A stack of busbar contacts is squeezed between two steel plates, and this part insulates the last live contact from the steel at each end of the stack. On its live side sits a copper plate of 96 x 44.5 x 3 mm, on its other side a steel plate of 100 x 45 x 4 mm; the copper's contact face and the steel's outer face are 9.5 mm apart. Both plates have 18.6 mm holes at ±23 mm from the centre, where insulating sleeves of 10.5 mm diameter pass through, and each bolt brings 14 kN. A blade 45 mm high slides over the copper from each end, one of them up to 4 mm high or low, and the other must hold the slack stack level. The insulation is for 1000 V, the temperature 75 °C and near 200 °C in a fault; make 8,000 a year.

The two plates take 7 of the 9.5 mm, so 2.5 mm of solid insulation remains between them, and 2 mm over the shallow adhesive wells. It is pressed flat between two plates, which suits a stiff thermoset: compression-moulded, glass-filled polyester.

The body is 117 x 74 mm and up to 7.5 mm thick, so it stands well beyond both plates and lengthens the surface path from copper to steel. A groove along each long edge of the live face adds to the path over that edge. The shortest path runs through the sleeve holes: from the blade, which is notched to pass the sleeve, over the lips to the steel. There the lips and the thickness count. The path from the blade round the nose at each end is only a little longer, and there the body's length counts. The grooves add nothing to either.

Lips of 18 mm diameter rise 2.5 mm on both sides round the sleeve holes. They locate the plates and keep them away from the bolts.

On the live side a 60 mm throat lies 1 mm below the contact, so the blade touches only copper. One rib guides the blade that holds the stack level. The ends taper to a 3.5 mm nose as a lead-in.

CAD program (CadQuery, mm):

```python
"""Outer insulator. Carries a splice plate below and a pressure plate above."""

import math

import cadquery as cq

BAR_T = 5
BAR_H = 45
BLADE_PITCH = 17
JOINT_BOLT_PITCH = 46
INSULATOR_L = 117
INSULATOR_H, INSULATOR_R = 74, 4
MIDDLE_T = 12.5
OUTER_T, OUTER_NOSE, OUTER_TAPER = 7.5, 3.5, 11
SHOULDER_R = 30  # blends each taper into the face
DRAFT = 1
GROOVE_Y, GROOVE_L, GROOVE_W, GROOVE_DEPTH = 33.5, 84, 3, 3.5  # lengthen the surface path over the long edges
LIP_D, LIP_H = 18, 2.5  # locate the plates and keep them off the bolts
SEAT_PLAY = 0.4
THROAT_W, THROAT_PLAY = 60, 1  # the blades' way through an insulator: only copper grips them, even 5 high or low
SPLICE_L = 96
SPLICE_H, SPLICE_T = BAR_H - 0.5, 3
WELL_PITCH, WELL_L, WELL_W, WELL_DEPTH = 41, 32, 6, 0.5  # hold the adhesive under a splice plate, which lies hard on the floor round them
RIB_Y = SPLICE_H / 2 + SEAT_PLAY  # the guide rib stands 0.25 off the blade's edge, with its draft
RIB_START_X, RIB_KNEE_X, RIB_END_X, RIB_FLARE = 4, 46, 56, 3
RIB_W, RIB_H = 3, 4  # its width, and its height over the contact face
PRESSURE_L, PRESSURE_FACE_Y = 100, 37.5
PRESSURE_H, PRESSURE_T = BAR_H, 4  # spreads each bolt's force over the contacts
PLATE_R = 4
SLEEVE_HOLE = 10.9
MIDDLE_FLOOR = (BLADE_PITCH - BAR_T) / 2 - SPLICE_T
POCKET_DEPTH = MIDDLE_T / 2 - MIDDLE_FLOOR
THROAT_DEPTH = POCKET_DEPTH - SPLICE_T + THROAT_PLAY
OUTER_Y = 2 * BLADE_PITCH - (MIDDLE_T - OUTER_T) / 2
PRESSURE_Y = PRESSURE_FACE_Y - PRESSURE_T


def rounded_rect(length, height, radius):
    return cq.Sketch().rect(length, height).vertices().fillet(radius)


def insulator_blank(thickness, nose, taper):
    """A plate parted at z = 0, whose ends taper to a round nose that leads the blades in."""
    end = INSULATOR_L / 2
    upper = [(end, nose / 2), (end - taper, thickness / 2), (taper - end, thickness / 2), (-end, nose / 2)]
    plate = (
        cq.Workplane("XY")
        .placeSketch(rounded_rect(INSULATOR_L, INSULATOR_H, INSULATOR_R))
        .extrude(thickness, taper=DRAFT)
        .mirror("XY", union=True)
    )
    side = (
        cq.Workplane("XZ")
        .polyline(upper + [(-x, -z) for x, z in upper])
        .close()
        .extrude(INSULATOR_H, both=True)
        .edges("|Y")
        .filter(lambda e: abs(e.Center().x) > end - taper / 2)
        .fillet(nose / 2)
        .edges("|Y")
        .filter(lambda e: abs(e.Center().x) < end - taper / 2)
        .fillet(SHOULDER_R)
    )
    return plate.intersect(side)


def guide_rib(height):
    """A drafted rib that stands on z = 0."""
    guide = [(RIB_START_X, RIB_Y), (RIB_KNEE_X, RIB_Y), (RIB_END_X, RIB_Y + RIB_FLARE)]
    outline = guide + [(x, y + RIB_W) for x, y in reversed(guide)]
    foot = cq.Wire.makePolygon([cq.Vector(x, y, 0) for x, y in outline], close=True)
    top = foot.offset2D(-height * math.tan(math.radians(DRAFT)), "intersection")[0]
    return cq.Solid.makeLoft([foot, top.translate(cq.Vector(0, 0, height))], True)


def insulator(thickness, nose, taper, seats, live_faces):
    """seats: (face, floor, length, height) for each plate that it carries; live faces get a throat, grooves, wells and a rib."""
    part = insulator_blank(thickness, nose, taper)
    for face in live_faces:
        part = (
            part.copyWorkplane(cq.Workplane(face).workplane(offset=thickness / 2 - THROAT_DEPTH))
            .rect(INSULATOR_L, THROAT_W)
            .cutBlind(thickness, taper=-DRAFT)
        )
        part = (
            part.copyWorkplane(cq.Workplane(face).workplane(offset=thickness / 2))
            .pushPoints([(0, -GROOVE_Y), (0, GROOVE_Y)])
            .slot2D(GROOVE_L, GROOVE_W)
            .cutBlind(-GROOVE_DEPTH, taper=DRAFT)
        )
    for face, floor, length, height in seats:
        seat = cq.Workplane(face).workplane(offset=floor)
        part = (
            part.copyWorkplane(seat)
            .placeSketch(rounded_rect(length + 2 * SEAT_PLAY, height + 2 * SEAT_PLAY, PLATE_R))
            .cutBlind(thickness, taper=-DRAFT)
        )
        part = (
            part.copyWorkplane(seat)
            .pushPoints([(-JOINT_BOLT_PITCH / 2, 0), (JOINT_BOLT_PITCH / 2, 0)])
            .circle(LIP_D / 2)
            .extrude(LIP_H, taper=DRAFT)
        )
    for face in live_faces:
        floor = cq.Workplane(face).workplane(offset=thickness / 2 - POCKET_DEPTH)
        part = (
            part.copyWorkplane(floor)
            .pushPoints([(-WELL_PITCH, 0), (0, 0), (WELL_PITCH, 0)])
            .slot2D(WELL_L, WELL_W, 90)
            .cutBlind(-WELL_DEPTH, taper=DRAFT)
        )
        # The rib guides one edge of the blade that holds the slack stack level; the insulator across the blade has a rib for the other edge
        rib = guide_rib(SPLICE_T + RIB_H).moved(cq.Location(floor.plane))
        part = part.union(cq.Workplane(obj=rib))
    holes = (
        cq.Workplane("XY")
        .pushPoints([(-JOINT_BOLT_PITCH / 2, 0), (JOINT_BOLT_PITCH / 2, 0)])
        .circle(SLEEVE_HOLE / 2)
        .extrude(thickness, taper=-DRAFT)
        .mirror("XY", union=True)
    )
    return part.cut(holes)


UPPER_FACE = cq.Plane(origin=(0, 0, 0), xDir=(1, 0, 0), normal=(0, 0, 1))
LOWER_FACE = cq.Plane(origin=(0, 0, 0), xDir=(1, 0, 0), normal=(0, 0, -1))

seats = [(LOWER_FACE, OUTER_T / 2 - POCKET_DEPTH, SPLICE_L, SPLICE_H), (UPPER_FACE, PRESSURE_Y - OUTER_Y, PRESSURE_L, PRESSURE_H)]

result = insulator(OUTER_T, OUTER_NOSE, OUTER_TAPER, seats, [LOWER_FACE])
```
